The battery of a spraying drone rides on top of its tank. Design what holds it; 2,500 a year.

Datum: the middle of the tank's top, +y to the rear. Four M4 threaded bosses at (±85, ±55) stand 1 mm above the tank. The pack weighs 3.8 kg and measures 195 mm across x, 151 mm along y and 70 mm high. Its bottom edges are rounded to 1.5 mm and its upright ones to 5 mm. It sits centred on the datum. Its plug is on the front face at x = -78, 33 to 63 mm up.

The body's underside is 83 mm above the tank, so the pack must come in from the rear, guided well before it is home. The operator does this with gloves, without tools or looking. It must lock by itself and release with a thumb from behind. A 25 mm strap also goes round pack and holder at y = 0.

A landing at 3 g presses down with 112 N. Spray and wash water must run off.

Guides, stops and a spring latch can all be one moulding. PA6-GF30 is stiff enough for the deck and springy enough for the latch.

The deck is 2.5 mm thick on four 4 mm feet. It runs back to y = 213, so the side rails guide the pack long before it is home. They are 14 mm high and leave 0.6 mm on each side. Two front stops, 10 mm high, stay below the plug.

The latch is a tongue cut free in the deck, 24 mm wide, with a 3 mm barb just behind the pack. The pack presses it down and it springs up again. The barb is about 60 mm from the root, so the strain is 3 x 2.5 x 3 / (2 x 60²) = 0.3%. Feet and bosses leave 5 mm below for the tongue to move.

Slots beside the pack take the strap. Large windows save weight and let water out. Rails and stops have a 1.2 mm radius at the foot.

The model, in CadQuery:

```python
"""Battery tray. z = 0 is the underside of its deck. The battery rides over the tongue's barb, which springs up behind it; a thumb presses it down again."""

import cadquery as cq

BOTH = (1, -1)
DRAFT = 1  # mouldings
M4_CLEAR = 4.5
TRAY_HALF, TRAY_FRONT, TRAY_REAR, TRAY_T, TRAY_FOOT = 106, -80, 213, 2.5, 4
TRAY_ROOT_R = 1.2  # at the foot of rails and stops, under the battery's rounded edge
TRAY_SCREWS = [(i * 85, j * 55) for i in BOTH for j in BOTH]
BATTERY = (195, 151, 70)
STRAP_W = 25
LATCH_W, LATCH_ROOT, LATCH_END, LATCH_BARB, LATCH_SLOT = 24, 16, 100, 3, 3


def windows(points, width, length, radius):
    """Cutters for rounded windows through the deck."""
    return cq.Workplane("XY").pushPoints(points).rect(width, length).extrude(TRAY_T).edges("|Z").fillet(radius)


def cones(z, bottom, top):
    """Cones as high as the feet, one at each screw, standing on z."""
    cone = cq.Solid.makeCone(bottom, top, TRAY_FOOT)
    return cq.Workplane("XY", origin=(0, 0, z)).pushPoints(TRAY_SCREWS).eachpoint(lambda loc: cone.moved(loc), True)


half_x, half_y, strap = BATTERY[0] / 2 + 0.6, BATTERY[1] / 2, STRAP_W / 2 + 3
catch = half_y + 0.5

deck = (
    cq.Sketch()
    .push([(0, (TRAY_FRONT - 4 + TRAY_REAR) / 2)])
    .rect(2 * TRAY_HALF, TRAY_REAR - TRAY_FRONT + 4)
    .reset()
    .vertices("<Y")
    .fillet(6)
    .reset()
    .vertices(">Y")
    .fillet(4)
    .reset()
)
tray = cq.Workplane("XY").placeSketch(deck).extrude(TRAY_T, taper=DRAFT)

rails = [((side * (half_x + 1.3), (start + end) / 2), 2.6, end - start, 14) for side in BOTH for start, end in ((TRAY_FRONT, -strap), (strap, TRAY_REAR - 2))]
stops = [((side * 60, -half_y - 1.4), 79, 2.6, 10) for side in BOTH]
for at, width, length, height in rails + stops:
    tray = tray.union(
        cq.Workplane("XY", origin=(0, 0, TRAY_T)).center(*at).rect(width, length).extrude(height, taper=DRAFT)
    )
roots = cq.selectors.BoxSelector(
    (-TRAY_HALF + 1, TRAY_FRONT - 3, TRAY_T - 0.1),
    (TRAY_HALF - 1, TRAY_REAR - 1, TRAY_T + 0.1),
    boundingbox=True,
)
tray = tray.edges(roots).fillet(TRAY_ROOT_R)

tray = (
    tray.union(cones(-TRAY_FOOT, 7.2, 7.5))
    .cut(cq.Workplane("XY", origin=(0, 0, -TRAY_FOOT)).pushPoints(TRAY_SCREWS).circle(M4_CLEAR / 2).extrude(TRAY_T))
    .cut(cones(TRAY_T - TRAY_FOOT, 4.7, 5))
)

# the battery slides in between the rails, on the strips of deck beside this window
rear_window = windows([(0, (TRAY_REAR - 18 + half_y + 12) / 2)], 2 * half_x - 8, TRAY_REAR - 18 - half_y - 12, 8)
latch = cq.Workplane("XY", origin=(0, (LATCH_ROOT + LATCH_END) / 2, 0))
tongue = latch.rect(LATCH_W, LATCH_END - LATCH_ROOT).extrude(TRAY_T)
latch_slot = latch.rect(LATCH_W + 2 * LATCH_SLOT, LATCH_END - LATCH_ROOT).extrude(TRAY_T)
tray = (
    tray.cut(rear_window.union(latch_slot).cut(tongue))
    .cut(windows([(side * x, y) for x in (13, 39, 65) for y in (-32, 32) for side in BOTH if y < 0 or x > LATCH_W], 16, 50, 5))
    .cut(windows([(side * (half_x + 0.6), 0) for side in BOTH], 5, STRAP_W + 2, 1.5))
)

barb = [(catch, TRAY_T), (catch + 0.05, TRAY_T + LATCH_BARB), (catch + 1.2, TRAY_T + LATCH_BARB), (catch + 8, TRAY_T)]
tray = tray.union(cq.Workplane("YZ").polyline(barb).close().extrude(LATCH_W / 2 - 1, both=True))

result = tray
```
